This piece closes the rear of a servo motor's 114 mm square housing, carries the rear bearing and seats the speed sensor. From the housing joint, rearward positive, it enters a 108 mm bore with an O-ring 105 x 1.5, and holds a 40 x 12 mm floating bearing from -13 to -1 mm, a 2 mm wave washer behind. The sensor's carrier sits at 20 mm on three M4 screws at 39.5 mm radius and 30, 150 and 270 degrees, centred by a 67.7 x 3 mm pilot. A cover joins at 38 mm. M4 studs from the front and M5 cover screws from the rear share four axes 46.5 mm off centre both ways. A set screw at 9.5 mm is reached through an M10 x 1 side plug, and a 20 x 5 mm cable plug must pass at 42 mm radius. Seen from the rear, with angles counted anticlockwise from the right, the side plug lies at 180 degrees and the cable at 90. A 3 x 8 mm dowel, pressed 4 mm into the shield, keys it to the housing 31.5 mm right of centre and 50.3 mm below. The bearing brings about 150 N; 5,000 a year.

So many seats at different depths suit a die casting in A380, with the fits turned and the threads tapped afterwards. The load is light, so a 4 mm web with six ribs on its front carries the bearing hub, whose wall is 4 mm.

Behind the web the shield is an open box with 3 mm walls at its mouth. Three posts rise from the web to 20 mm. Each has a fin toward the centre, and one turning cut across posts and fins makes the 68 mm pilot seat.

At each corner M4 is tapped 11 mm deep from the front and M5 14 mm from the rear. One hole cored right through for both screws would need die pins 18.5 and 20.5 mm long that taper from about 3.3 to 2.5 mm, but in aluminium so thin a pin should core only about 8 mm deep, or it bends and breaks. So the pin at each end is 8 mm long and tapers from 3.1 to 2.8 mm, and the tap holes are drilled on from there, 3.3 mm wide to 12.4 mm deep at the front and 4.2 mm wide to 15.6 mm at the rear; 8.6 mm of metal stays between their points. A 7 mm funnel at the front guides the long stud into its thread and gives its run-out a seat. A thick pad inside the wall carries the side plug's thread, and its head sinks into a 16 mm recess. The cable slot is 24 x 9 mm, so the finished plug passes through.

The model, in build123d:

```python
"""Rear shield.

z = 0 is the housing joint, z points to the rear and +y is up. Names that end in _X are distances behind the flange face at the motor's front.
"""

import math
from functools import cache
from build123d import *

BODY = 114
HALF = BODY / 2
BODY_FLAT = 42
BODY_CORNER_R = 19
REAR_X = 249
COVER_X = 287
REAR_L = COVER_X - REAR_X
TIE = 46.5
TIE_POINTS = [(TIE, TIE), (-TIE, TIE), (-TIE, -TIE), (TIE, -TIE)]
STOCK = 0.5
OUTER_DRAFT = 0.8
PIN_DRAFT = 1.2
INNER_DRAFT = 1.5
POCKET_DRAFT = 3
BOSS_FROM = 40.5  # corner bosses
REGISTER_D, REGISTER_PLAY, REGISTER_L = 108, 0.01, 6  # a transition fit, which centres the rotor in the stator
ORING_GROOVE_D, ORING_GROOVE_W, ORING_AT = 105.6, 2, 3
ROOM_R = 51
LEAD_IN = 0.5
DOWEL_D = 3
DOWEL_AT = (31.5, -50.3)
DOWEL_TIGHT = 2.98
REAR_BEARING, REAR_BEARING_X = (17, 40, 12, 24.4), 236  # 6203
WAVE_T = 2
PLUG_X, PLUG_RECESS_D, PLUG_RECESS_DEPTH, PLUG_THREAD = 258.5, 16, 3, 10
REAR_WALL, REAR_WEB_T, REAR_HUB_R, REAR_HUB_L, REAR_THROAT_D = 3, 4, 24, 16, 30
REAR_RIBS, REAR_RIB_T, REAR_RIB_H = 6, 2.5, 5
POST_R, POST_D, POST_H, POST_ANGLES, POST_TAP = 39.5, 8.5, 20, (30, 150, 270), 10
PLUG_PAD_R, PLUG_PAD_W, PLUG_PAD_H = 48.5, 22, 20.5
GROMMET_R = 42
GROMMET_SLOT = (24, 9)
STUD_D = 4
STUD_TAP = 11
STUD_SINK_D = 7
CORED_D, CORED_L = 2.8, 8  # tip and length of the corner pins; a longer pin this thin would bend and break
COVER_SCREW_D = 5
COVER_TAP = 14
PILOT_D = 68
PILOT_L = 3
DOWN = (Align.CENTER, Align.CENTER, Align.MAX)
PITCH = {2: 0.4, 2.5: 0.45, 3: 0.5, 4: 0.7, 5: 0.8, 6: 1, 10: 1, 17: 1, 20: 1.5, 32: 1.5}


def polar(r, degrees):
    return r * math.cos(math.radians(degrees)), r * math.sin(math.radians(degrees))


def lean(length, degrees):
    return length * math.tan(math.radians(degrees))


def half_section(points, rounds=None):
    """A sketch to revolve about z, from (radius, z) corners; rounds maps a corner's index to its radius."""
    with BuildSketch(Plane.XZ) as sketch:
        Polygon(*points, align=None)
        for index, radius in (rounds or {}).items():
            fillet(sketch.vertices().sort_by_distance((*points[index], 0))[0], radius)
    return sketch.sketch


def to_axis(contour):
    """A turned contour, closed along the axis."""
    return half_section([(0, contour[0][1]), *contour, (0, contour[-1][1])])


def to_outside(contour):
    """The stock round a turned contour."""
    return half_section([(BODY, contour[0][1]), *contour, (BODY, contour[-1][1])])


def drafted(sketch, height, angle):
    """A sketch that lies square to z, extruded up or down, its sides leaning in by the draft angle."""
    up, prisms = (0, 0, math.copysign(1, height)), []
    for face in sketch.faces():
        with BuildPart() as prism:
            extrude(face, amount=abs(height), dir=up)
            sides = [f for f in prism.faces() if f.bounding_box().size.Z > abs(height) / 2]
            draft(sides, Plane(origin=face.center(), z_dir=up), angle)
        prisms += prism.solids()
    return prisms


def cored_pockets(sketch, depth, angle, radius=1):
    """The die steel that forms pockets: drafted, and rounded at the floor."""
    return [core.fillet(radius, core.edges().group_by(Axis.Z)[-1 if depth > 0 else 0]) for core in drafted(sketch, depth, angle)]


def body_outline(z=0, inset=0):
    """The square of the body, with a shallow arc across each corner."""
    with BuildSketch(Plane.XY.offset(z)) as sketch:
        with BuildLine():
            for turn in range(0, 360, 90):
                start, corner, end = (Vector(p).rotate(Axis.Z, turn) for p in ((HALF, -BODY_FLAT), (HALF, BODY_FLAT), (BODY_FLAT, HALF)))
                Line(start, corner)
                RadiusArc(corner, end, -BODY_CORNER_R)
        make_face()
        if inset:
            offset(amount=-inset, kind=Kind.INTERSECTION)
    return sketch.sketch


def corner_blocks(z, start, screw=TIE):
    """The four corners from start outward, each rounded about its screw."""
    with BuildSketch(Plane.XY.offset(z)) as sketch:
        with GridLocations(2 * start + 30, 2 * start + 30, 2, 2):
            RectangleRounded(30, 30, screw - start)
    return sketch.sketch


def shell_room(z, wall):
    """Plan of the room in rear shield and cover, between the corner bosses."""
    with BuildSketch(Plane.XY.offset(z)) as room:
        Rectangle(BODY - 2 * wall, BODY - 2 * wall)
        add(corner_blocks(0, BOSS_FROM), mode=Mode.SUBTRACT)
        fillet([v for v in room.vertices() if max(abs(v.X), abs(v.Y)) > HALF - wall - 0.1], 2.5)
    return room.sketch


def register_contour(z, way):
    """A male register that stands on the face at z, with its lead-in."""
    r = (REGISTER_D - REGISTER_PLAY) / 2
    return [(r, z), (r, z + way * (REGISTER_L - LEAD_IN)), (r - LEAD_IN, z + way * REGISTER_L), (ROOM_R - 1, z + way * REGISTER_L)]


def groove(r0, r1, z0, z1):
    return half_section([(r0, z0), (r1, z0), (r1, z1), (r0, z1)])


def oring_groove(z):
    return groove(ORING_GROOVE_D / 2, HALF, z - ORING_GROOVE_W / 2, z + ORING_GROOVE_W / 2)


def drill_depth(thread, tapped):
    """Depth at full diameter under a blind thread."""
    return tapped + 2 * PITCH[thread]


@cache
def tapped_hole(d, tapped):
    """A blind thread over its tap drill, to be sunk from a face."""
    core, depth = (d - PITCH[d]) / 2, drill_depth(d, tapped)
    with BuildPart() as hole:
        revolve(half_section([(0, 0), (d / 2, 0), (d / 2, -tapped), (core, -tapped), (core, -depth), (0, -depth - lean(core, 20))]), Axis.Z)
    return hole.part


def face_at(origin, normal):
    return Plane(origin=origin, z_dir=normal)


REAR_SHOULDER = REAR_BEARING_X + REAR_BEARING[2] + WAVE_T - REAR_X
REAR_SEAT = [(REAR_BEARING[1] / 2 + LEAD_IN, -REAR_HUB_L), (REAR_BEARING[1] / 2, LEAD_IN - REAR_HUB_L), (REAR_BEARING[1] / 2, REAR_SHOULDER)]
PILOT_SEAT = [(PILOT_D / 2 + LEAD_IN, POST_H), (PILOT_D / 2, POST_H - LEAD_IN), (PILOT_D / 2, POST_H - PILOT_L - 1)]
POST_TOP_R = POST_R + POST_D / 2 + 0.5


@cache
def rear_shield_casting():
    top, nose, seat_r = REAR_L + STOCK, -REGISTER_L - STOCK, REAR_BEARING[1] / 2 - STOCK
    with BuildPart() as casting:
        add(drafted(body_outline(top), -(top + STOCK), OUTER_DRAFT))
        revolve(to_axis([(REGISTER_D / 2 + STOCK - 0.1, nose), (REGISTER_D / 2 + STOCK + 0.1, -STOCK)]), Axis.Z)
        # Sensor room behind the web
        add(cored_pockets(shell_room(top, REAR_WALL), REAR_WEB_T - top, INNER_DRAFT), mode=Mode.SUBTRACT)
        # A short pin from each half of the die starts the corner holes; the tap drills go on from there
        with Locations(*[face_at((*p, z), (0, 0, way)) for p in TIE_POINTS for z, way in ((-STOCK, -1), (top, 1))]):
            Cone(CORED_D / 2, CORED_D / 2 + lean(CORED_L, PIN_DRAFT), CORED_L, align=DOWN, mode=Mode.SUBTRACT)
        # Bearing hub, and the pockets between its ribs
        revolve(half_section([(0, nose), (ROOM_R, nose), (ROOM_R - 0.1, -REAR_RIB_H), (0, -REAR_RIB_H)], {2: 0.6}), Axis.Z, mode=Mode.SUBTRACT)
        revolve(half_section([(0, -REAR_HUB_L - STOCK), (REAR_HUB_R, -REAR_HUB_L - STOCK), (REAR_HUB_R + 0.4, -REAR_RIB_H), (REAR_HUB_R + 2, -REAR_RIB_H), (0, 0)], {2: 0.6}), Axis.Z)
        with BuildSketch(Plane.XY.offset(-REAR_RIB_H), mode=Mode.PRIVATE) as pockets:
            Circle(ROOM_R - 0.8)
            Circle(REAR_HUB_R + 1.1, mode=Mode.SUBTRACT)
            with PolarLocations(ROOM_R, REAR_RIBS):
                Rectangle(2 * ROOM_R - REAR_HUB_R, REAR_RIB_T, mode=Mode.SUBTRACT)
            fillet(pockets.vertices(), 2.5)
        add(cored_pockets(pockets.sketch, REAR_RIB_H, POCKET_DRAFT + 1, 1.5), mode=Mode.SUBTRACT)
        revolve(half_section([
            (0, -REAR_HUB_L - STOCK), (seat_r + 0.2, -REAR_HUB_L - STOCK), (seat_r - 0.3, REAR_SHOULDER - STOCK), (REAR_THROAT_D / 2 + 0.2, REAR_SHOULDER - STOCK),
            (REAR_THROAT_D / 2, REAR_WEB_T), (0, REAR_WEB_T)], {2: 0.6}), Axis.Z, mode=Mode.SUBTRACT)
        # Posts for the sensor carrier, each with a fin for its pilot; pads for side plug and dowel; slot for the harness
        high = POST_H + STOCK - REAR_WEB_T + 1
        with BuildSketch(Plane.XY.offset(REAR_WEB_T - 1), mode=Mode.PRIVATE) as posts:
            with Locations(*[Rot(0, 0, a) * Pos(POST_R, 0) for a in POST_ANGLES]):
                Circle(POST_D / 2 + lean(high, PIN_DRAFT))
                Rectangle(POST_R - PILOT_D / 2 + 0.8, 4, align=(Align.MAX, Align.CENTER))
        add(drafted(posts.sketch, high, PIN_DRAFT))
        with BuildSketch(Plane.XY.offset(REAR_WEB_T - 1)):
            with Locations((-PLUG_PAD_R, 0)):
                RectangleRounded(7, PLUG_PAD_W, 1.5, align=(Align.MAX, Align.CENTER))
        extrude(amount=PLUG_PAD_H - REAR_WEB_T + 1, taper=INNER_DRAFT)
        with BuildSketch(Plane.XY.offset(REAR_WEB_T - 1)):
            with Locations(DOWEL_AT):
                Circle(DOWEL_D + 1.5)
        extrude(amount=5, taper=POCKET_DRAFT)
        with BuildSketch(Plane.XY.offset(-1)):
            with Locations((0, GROMMET_R)):
                SlotOverall(*(size + 2 * lean(REAR_WEB_T + 1, INNER_DRAFT) for size in GROMMET_SLOT))
        extrude(amount=REAR_WEB_T + 2, taper=INNER_DRAFT, mode=Mode.SUBTRACT)
    return casting.part


with BuildPart() as shield:
    add(rear_shield_casting())
    split(bisect_by=Plane.XY.offset(REAR_L), keep=Keep.BOTTOM)
    revolve(to_outside([*register_contour(0, -1), (ROOM_R - 1, -REGISTER_L - 1)]), Axis.Z, mode=Mode.SUBTRACT)
    revolve(oring_groove(-ORING_AT), Axis.Z, mode=Mode.SUBTRACT)
    revolve(to_axis([(REAR_HUB_R + 1, -REAR_HUB_L - 1), (REAR_HUB_R + 1, -REAR_HUB_L), *REAR_SEAT]), Axis.Z, mode=Mode.SUBTRACT)
    revolve(to_axis([(POST_TOP_R, POST_H + 1), (POST_TOP_R, POST_H), *PILOT_SEAT]), Axis.Z, mode=Mode.SUBTRACT)
    # Each corner takes a tie stud from the front, through a funnel, and a cover screw from the rear, in blind holes that don't meet
    with Locations(*[(*p, REAR_L) for p in TIE_POINTS]):
        add(tapped_hole(COVER_SCREW_D, COVER_TAP), mode=Mode.SUBTRACT)
    with Locations(*[face_at((*p, 0), (0, 0, -1)) for p in TIE_POINTS]):
        add(tapped_hole(STUD_D, STUD_TAP), mode=Mode.SUBTRACT)
        Cone(0, STUD_SINK_D / 2, STUD_SINK_D / 2, align=DOWN, mode=Mode.SUBTRACT)
    with Locations(*[(*polar(POST_R, a), POST_H) for a in POST_ANGLES]):
        add(tapped_hole(4, POST_TAP), mode=Mode.SUBTRACT)
    with Locations(face_at((*DOWEL_AT, 0), (0, 0, -1))):
        Hole(DOWEL_TIGHT / 2, REAR_WEB_T + 1)
    with Locations(face_at((-HALF, 0, PLUG_X - REAR_X), (-1, 0, 0))):
        CounterBoreHole(PLUG_THREAD / 2, PLUG_RECESS_D / 2, PLUG_RECESS_DEPTH, HALF - PLUG_PAD_R + 2)

result = shield.part
```
